An encoder sits on the back of a 90 mm servo motor at a robot's elbow, and needs a lid that keeps out dust and splashing water to IP54. Take the motor's rear face as zero, with x toward the side where the cable leaves.

- The encoder is 46 mm across and 12 mm high; its connector faces +x at 23 mm from the axis.
- Four M3 threads lie at x ±19.5, y ±41. The screw heads are 5.5 mm across.
- Nothing may stand out past the motor's frame, a 90 mm square with its corners cut off, which leaves flats 46 mm wide.
- Under the lid goes a rubber gasket, 0.4 mm thick when squeezed.
- The 3.8 mm cable leaves through a slide-in grommet for walls up to 2.3 mm. Its notch is 9 mm wide at the foot, 8 at the top, and 8.5 high, with 2 mm radii in the top corners.

Each arm has two such motors, so 2,000 lids are needed a year.

The lid is one shallow octagon, 79 mm across flats and 17 mm high, which follows the frame and stays inside it. With 2 mm walls the room is 15 mm high. The gasket adds 0.4, so the encoder has 3.4 mm of air above it. From the connector to the side wall there are 14.5 mm for the plug and the cable.

The screws sit just outside the octagon's corners, on ears 7 mm wide and 2 mm thick. Their heads clear the wall by about 0.5 mm, and the ears end inside the 90 mm frame. The holes stay outside the sealed room.

Injection-moulded PBT with 30% glass keeps the thin foot flat on its gasket between screws. The wall has 1.5° of draft. The notch runs out through the foot, so the tool opens in one direction without a slide.

CAD program (CadQuery, mm):

```python
"""Small cap. Its foot is at z = 0, on the squeezed gasket, 0.4 above the motor's rear face."""

import math
import cadquery as cq


def corners(u, v):
    return [(u, v), (-u, v), (-u, -v), (u, -v)]


CAP_WALL = 2
CAP_DRAFT = 1.5
SMALL_CAP, SMALL_CAP_HIGH = 79, 17
CAP_SCREWS = corners(19.5, 41)
CAP_SIDE = SMALL_CAP / 2
CLEAR = {3: 3.4, 4: 4.5, 5: 5.5, 6: 6.6, 8: 9, 10: 11}


def fourfold(corner):
    return [(u * c - v * s, u * s + v * c) for c, s in ((1, 0), (0, 1), (-1, 0), (0, -1)) for u, v in corner]


def octagon(across):
    flat = across * math.tan(math.pi / 8)
    return fourfold([(across / 2, flat / 2), (flat / 2, across / 2)])


def cap_body(wall=0):
    """A cap's outside, or with a wall the room inside it."""
    body = (
        cq.Workplane("XY")
        .polyline(octagon(SMALL_CAP - 2 * wall))
        .close()
        .extrude(SMALL_CAP_HIGH - wall, taper=CAP_DRAFT)
        .faces(">Z")
        .edges()
        .fillet(1)
    )
    if not wall:
        for u, v in CAP_SCREWS:
            lug = (
                cq.Workplane("XY")
                .center(0.93 * u, 0.93 * v)
                .slot2D(0.14 * math.hypot(u, v) + 7, 7, math.degrees(math.atan2(v, u)))
                .extrude(CAP_WALL)
            )
            body = body.union(lug)
    return body


def grommet_notch():
    return [(-4.5, 0), (4.5, 0), (4, 8.5), (-4, 8.5)]


def cap_room():
    notch = (
        cq.Workplane("YZ")
        .workplane(offset=CAP_SIDE - 5)
        .polyline(grommet_notch())
        .close()
        .extrude(6)
        .faces(">Z")
        .edges("|X")
        .fillet(2)
    )
    holes = cq.Workplane("XY").pushPoints(CAP_SCREWS).circle(CLEAR[3] / 2).extrude(CAP_WALL)
    return cap_body(CAP_WALL).union(notch).union(holes)


result = cap_body().cut(cap_room())
```
